Design the tail of a rocker that carries a delivery robot's rear caster. Measure from the rocker's pivot; backward and up are positive.

At the pivot is a steel boss, 32 mm in diameter and 46 mm long; your part joins it 13 mm outboard of its middle. The caster swivels about an upright axis at 190 mm, 28 mm inboard of your part. It bolts up under a 10 mm steel pad whose underside is 51 mm up. The pad's tongue, 20 mm wide, runs forward above your part to 80 mm. The caster's own plate, under the pad, begins at 151.5 mm.

The caster's wheel sweeps a 64 mm radius about its axis, up to a height of 26 mm. It brings 400 N standing and 800 N over sills, up to 25 mm further back when it trails. The chassis leaves a passage 30 mm wide and 72 mm high. 240 a year, for floors that are mopped.

This is a cantilever in one plane between a boss and a pad, so a 10 mm plate of S355 does it: laser cut, welded to both and zinc plated against the wet floor.

An eye of 48 mm with a 32.4 mm hole slips over the boss. From there the plate climbs to a flat top at 51 mm, which runs from 80 to 146 mm and gives the tongue 66 mm to be welded along. It stops 5.5 mm short of the caster's plate, which can then seat flat against the pad. The underside slopes up to 37 mm at the tail and stays above the swivelling wheel.

At the eye's edge, 800 N on a 191 mm lever is 153 N m. The section there is about 40 mm deep, so it sees 57 MPa. The 28 mm offset adds 22 N m of twist, about 19 MPa of shear. Ten millimetres also leaves 10 mm a side in the passage.

The part in CadQuery (millimetres):

```python
"""Caster beam. The swing arm's tail, from the boss back to the caster; it stays clear of the swivelling wheel.

The origin lies on the floor, 110 mm ahead of the pivot and 49 mm below it; x runs forward, z up.
"""

import cadquery as cq

CASTER_H = 100
ARM_T = 10
PIVOT_X = -110
PIVOT_Z = 49
BOSS_D = 32
EYE_D = 48
BEAM_X = (-256, -190)
SIDE = cq.Workplane("XZ")  # sketches in x and z; its normal is -y


def pivot_eye(d):
    return SIDE.center(PIVOT_X, PIVOT_Z).circle(d / 2).extrude(ARM_T / 2, both=True)


beam = (
    SIDE.polyline([
        (PIVOT_X - 8, PIVOT_Z - 19),
        (PIVOT_X + 8, PIVOT_Z + 19),
        (BEAM_X[1], CASTER_H),
        (BEAM_X[0], CASTER_H),
        (BEAM_X[0], CASTER_H - 14),
    ])
    .close()
    .extrude(ARM_T / 2, both=True)
    .union(pivot_eye(EYE_D))
    .cut(pivot_eye(BOSS_D + 0.4))
)

result = beam
```
